A brass brush holder carries up to 300 A and is screwed against the front wall of an earthed steel box. This part keeps the two apart. Positions are sideways from the machine's spindle axis, and up or down from it.

- Wall: 74 below to 55 above. Its outer edge is at 142 mm sideways; its inner edge is an arc of 127 mm radius about the axis.
- Holder: 102 to 138 mm sideways within 45 mm above and below the axis. Beyond that it reaches no further in than 118.5 mm, and runs from 70 below to 51.5 above.
- Wherever holder and wall face each other, the part must lie between them and reach about 3 mm past.
- Two M4 screws in insulating bushes of 6 mm pass through, at 128 mm sideways, 58 below and 47 above.
- The gap between holder and wall is 2 mm.
- Warm, with conductive brush dust. 40 a year.

The part is clamped by two screws and stays warm, so it must insulate without creeping. Phenolic laminate does, and 2 mm sheet fills the gap as bought.

A plain rectangle of 128 x 26.5 mm covers the wall wherever the holder faces it. It stops 0.5 mm short of the box's top, bottom and cover, so it drops in. That leaves 3 mm beyond the holder above and 3.5 below and outside. The inner edge lies at 115 mm. At the holder's corners, 45 mm from the axis, the wall ends at 118.8 mm, so the plate reaches 3.8 mm past it. It also passes the lower part of the holder by 3.5 mm.

The two 6 mm holes fit the bushes, which locate the plate. It is milled rather than cut by laser: a laser chars the edge, and char conducts.

The model, in FreeCAD:

```python
"""Holder insulator, between the box's front wall and the live holder.

X runs sideways from the spindle's axis, negative on the holder's side, and Y runs up from it; z = 0 is the face on the holder.
"""

import FreeCAD as App
import Part
from FreeCAD import Vector

T3 = 3.04
INSULATION = 2  # phenolic laminate between the live holder and the earthed steel
HOOD_U = 145
BOX_V = (-85, 66)
BOX_WALL = 11
BOX_U = HOOD_U - T3
HOLDER_SCREWS = [(-128, v) for v in (-58, 47)]
HOLDER_BUSH = (6, 7, 9, 2)  # shank and collar, each across and long
HOLDER_PLATE_U, HOLDER_PLATE_GAP = -115, 0.5  # the insulator's inner edge, and its gap to the box

outer = HOLDER_PLATE_GAP - BOX_U
bottom = BOX_V[0] + BOX_WALL + HOLDER_PLATE_GAP
top = BOX_V[1] - BOX_WALL - HOLDER_PLATE_GAP
plate = Part.makeBox(HOLDER_PLATE_U - outer, top - bottom, INSULATION, Vector(outer, bottom, 0))
for u, v in HOLDER_SCREWS:
    plate = plate.cut(Part.makeCylinder(HOLDER_BUSH[0] / 2, INSULATION, Vector(u, v, 0)))

result = plate
Part.show(result)
```
